Water runs down the outside of a wet sharpener's two-part plastic housing, and this part stops it at the joint before it reaches the motor. The joint's outline is 296 × 176 mm with 20 mm corner radii. Measured inward from that outline, the lower half offers a flat ledge 1.65 mm wide, which ends at an upright tongue 3 mm high; six screws draw the upper half down until 1.5 mm remains above the ledge. The part shows as a line round the machine, meets water and grinding sludge, and must survive reopening when the stone is changed. 20,000 are needed a year.

The ledge is flat and runs all the way round, so the seal is a closed ring of the same outline, compression moulded in silicone. Moulding it whole avoids the splice that a length of cord would have, and the corners are formed to shape instead of being bent.

The section is a plain rectangle, 1.5 mm wide and 1.9 mm high. Closing the joint to 1.5 mm squeezes it by 0.4 mm, about a fifth of its height.

Before the squeeze it lies 0.1 mm inside the outline and 0.05 mm clear of the tongue, so it drops on without stretching. Squeezed, the same section needs about 1.9 mm of width: it fills up against the tongue and stands roughly 0.25 mm proud outside.

CAD program (OpenSCAD, mm):

```openscad
// Joint seal.

$fn = 96;

LENGTH = 296;
DEPTH = 176;
CORNER = 20;
WALL = 3;
SEAL_HIGH = 1.9;

eps = 0.01;

// The housing's plan, drawn up from the joint.
module walls(inset, high) {
    linear_extrude(height = high)
        offset(r = CORNER - inset)
            square([LENGTH - 2 * CORNER, DEPTH - 2 * CORNER], center = true);
}

module seal() {
    difference() {
        walls(0.1, SEAL_HIGH);
        translate([0, 0, -eps])
            walls(WALL / 2 + 0.1, SEAL_HIGH + 2 * eps);
    }
}

seal();
```
